- Carries the light source and both circuit boards of an optical encoder, and keeps dust off its disc. Datum: the housing face it stands on; angles from the light source.
- Housing: 22 mm boss, 7 mm high, and three M2.5 threads at 21.5 mm radius, at 60°, 180° and 300°.
- Glass disc: 36 mm, turning from 10 to 11 mm height.
- Light source: 3 mm LED, 4.2 mm tall above a 3.8 mm flange, at 15 mm radius. It shines upward; its wires must leave outside the disc's room.
- Detector board: seat at 12.5 mm, two 2.2 mm tapping screws at 21.5 mm radius, ±30°.
- Main board: 50 mm, 1.6 mm thick, seat at 16 mm. Both boards have 2.05 mm locating holes at 21.5 mm radius, ±42°.
- Screw heads outside leave 28 mm radius free.
- About 95 °C. 30,000 a year.

One moulding can set the LED, the detector and both boards to each other, which separate posts would not. PBT-GF30 V0 stays stiff at 95 °C.

The ring is a cup with a 1.6 mm floor, whose 22.1 mm bore centres it on the boss. Its rim surrounds the main board with a 0.2 mm gap, so the board is the lid.

The LED enters a tunnel from below and seats its flange 4.5 mm up. Its dome ends 1.3 mm under the disc. The tunnel runs out through the wall, so the wires never share the disc's room.

Three 6 mm posts carry the main board and let the M2.5 screws through. Two 5 mm posts take the detector's tapping screws. All stand at least 0.5 mm clear of the turning disc and are tied to the wall by short ribs. Two moulded 2 mm dowels pass through both boards and locate them together.

The model, in CadQuery:

```python
"""Dust ring. Carries the emitter and both boards, and closes round the main board; no wire runs inside it."""

import math
import cadquery as cq

DRAFT = 1  # outside faces of castings and mouldings
CORE_DRAFT = 2.5  # faces that shrink onto a core
RIB_DRAFT = 0.75
LEAD_IN = 0.5
PLAY = 0.05  # a side, where pieces only locate each other
CLEARANCE = {2.5: 2.9, 3: 3.4, 4: 4.5}
FRONT_L = 26
FRAME_AT, FRAME_L = FRONT_L, 44.5
SPIGOT_L = 4
REAR_AT, REAR_L = FRAME_AT + FRAME_L, 30.5
HOUSING_AT, HOUSING_L = REAR_AT + REAR_L, 10
HOUSING_FACE = HOUSING_L + SPIGOT_L
HOUSING_BOSS_D = 22
CAP_WALL = 1.2
CAP_R = 1
BOARD_T = 1.6
GLUE = 0.05
TRACK_R = 15
DUST_RING_AT = HOUSING_AT + HOUSING_FACE
DUST_RING_D, DUST_WALL, DUST_R, DUST_PLAY = 54, 1.6, 0.8, 0.2
BOARD_SCREW_R, BOARD_SCREW_ANGLES, POST_D = 21.5, (60, 180, 300), 6
DETECTOR_SCREW_ANGLES, DETECTOR_POST_D, DETECTOR_PILOT_D, DETECTOR_PILOT_L = (-30, 30), 5, 1.7, 7
DOWEL_ANGLE = 42
DOWEL_D = 2
DOWEL_SEAT_W = 3.4
DOWEL_END_AT = 135.5
TUNNEL_W, TUNNEL_H = 5.2, 4.5  # takes the emitter, and leads its wires out through the wall
EMITTER_D = 3
DETECTOR_AT = 127.5
MAIN_BOARD_AT = 131
MAIN_BOARD_D = 50
BOARD_SCREW = (2.5, 25, 5, 2.1, 2.7)


def polar(r, angle):
    return r * math.cos(math.radians(angle)), r * math.sin(math.radians(angle))


def slope(length, angle=DRAFT):
    return length * math.tan(math.radians(angle))


BOARD_SCREWS = [polar(BOARD_SCREW_R, a) for a in BOARD_SCREW_ANGLES]
DETECTOR_SCREWS = [polar(BOARD_SCREW_R, a) for a in DETECTOR_SCREW_ANGLES]
DOWELS = [polar(BOARD_SCREW_R, side * DOWEL_ANGLE) for side in (-1, 1)]

DUST_RING_L = MAIN_BOARD_AT + BOARD_T - DUST_RING_AT


def rounded_rect(start, length, width):
    """A rounded rectangle along x, from x = start."""
    return cq.Sketch().rect(length, width).vertices().fillet(CAP_R).moved(cq.Location((start + length / 2, 0, 0)))


def tunnel_room():
    """Under the emitter's seat and out through the wall, and under the detector's posts."""
    return (
        cq.Workplane("XY")
        .placeSketch(rounded_rect(TRACK_R - TUNNEL_W / 2, DUST_RING_D / 2 - TRACK_R + TUNNEL_W, TUNNEL_W))
        .extrude(TUNNEL_H, taper=CORE_DRAFT * 1.5)
        .pushPoints(DETECTOR_SCREWS)
        .circle(DETECTOR_POST_D / 4)
        .extrude(TUNNEL_H, taper=CORE_DRAFT * 1.5)
    )


def dowel_pin():
    length = DOWEL_END_AT - DETECTOR_AT
    return (
        cq.Workplane("XZ")
        .polyline([
            (0, 0),
            (DOWEL_D / 2, 0),
            (DOWEL_D / 2 - slope(length, DRAFT / 2), length - 2 * LEAD_IN),
            (DOWEL_D / 4, length),
            (0, length),
        ])
        .close()
        .revolve(360, (0, 0, 0), (0, 1, 0))
    )


seat, detector_seat = MAIN_BOARD_AT - DUST_RING_AT, DETECTOR_AT - DUST_RING_AT
hood, bore = TRACK_R - TUNNEL_W / 2 - CAP_WALL, HOUSING_BOSS_D + 2 * PLAY

pocket_r, pocket_l = MAIN_BOARD_D / 2 + DUST_PLAY, DUST_RING_L - DUST_WALL
pocket = cq.Workplane(obj=cq.Solid.makeCone(pocket_r - slope(pocket_l, RIB_DRAFT), pocket_r, pocket_l))
ring = (
    cq.Workplane("XY")
    .circle(DUST_RING_D / 2 + slope(DUST_RING_L))
    .extrude(DUST_RING_L, taper=DRAFT)
    .cut(pocket.translate((0, 0, DUST_WALL)))
    .edges(">>Z[1]")
    .fillet(DUST_R)
)

# posts, each with a rib to the wall
rib = MAIN_BOARD_D / 2 + 1 - BOARD_SCREW_R
for angles, d, height in ((BOARD_SCREW_ANGLES, POST_D, seat), (DETECTOR_SCREW_ANGLES, DETECTOR_POST_D, detector_seat)):
    section = cq.Sketch().circle(d / 2).push([(rib / 2, 0)]).rect(rib, DUST_WALL).reset().clean()
    post = (
        cq.Workplane("XY", origin=(BOARD_SCREW_R, 0, DUST_WALL))
        .placeSketch(section)
        .extrude(height - DUST_WALL, taper=RIB_DRAFT)
    )
    for angle in angles:
        ring = ring.union(post.rotate((0, 0, 0), (0, 0, 1), angle))

# dowels and their seats
for (sx, sy), (dx, dy) in zip(DETECTOR_SCREWS, DOWELS):
    dowel_seat = (
        cq.Workplane("XY", origin=(0, 0, DUST_WALL))
        .pushPoints([((sx + dx) / 2, (sy + dy) / 2)])
        .slot2D(math.hypot(dx - sx, dy - sy) + DOWEL_SEAT_W, DOWEL_SEAT_W, math.degrees(math.atan2(dy - sy, dx - sx)))
        .extrude(detector_seat - DUST_WALL, taper=RIB_DRAFT)
    )
    ring = ring.union(dowel_seat).union(dowel_pin().translate((dx, dy, detector_seat)))

# emitter's hood and tunnel
ring = ring.union(
    cq.Workplane("XY", origin=(0, 0, DUST_WALL))
    .placeSketch(rounded_rect(hood, MAIN_BOARD_D / 2 + 1 - hood, TUNNEL_W + 2 * CAP_WALL))
    .extrude(TUNNEL_H, taper=DRAFT)
).cut(tunnel_room())

ring = (
    ring.cut(cq.Workplane("XY").circle(bore / 2).extrude(DUST_RING_L))
    .faces("<Z")
    .edges("%CIRCLE")
    .filter(lambda e: abs(2 * e.radius() - bore) < 0.001)
    .chamfer(LEAD_IN)
)
ring = ring.cut(cq.Workplane("XY").center(TRACK_R, 0).circle(EMITTER_D / 2 + GLUE).extrude(DUST_RING_L))

# screw holes
screw_r = CLEARANCE[BOARD_SCREW[0]] / 2 + PLAY
screw_hole = cq.Workplane(obj=cq.Solid.makeCone(screw_r - slope(seat, DRAFT / 2), screw_r, seat))
for x, y in BOARD_SCREWS:
    ring = ring.cut(screw_hole.translate((x, y, 0)))
pilot = cq.Workplane(
    obj=cq.Solid.makeCone(DETECTOR_PILOT_D / 2 - PLAY, DETECTOR_PILOT_D / 2 + PLAY / 2, DETECTOR_PILOT_L)
)
for x, y in DETECTOR_SCREWS:
    ring = ring.cut(pilot.translate((x, y, detector_seat - DETECTOR_PILOT_L)))

result = ring
```
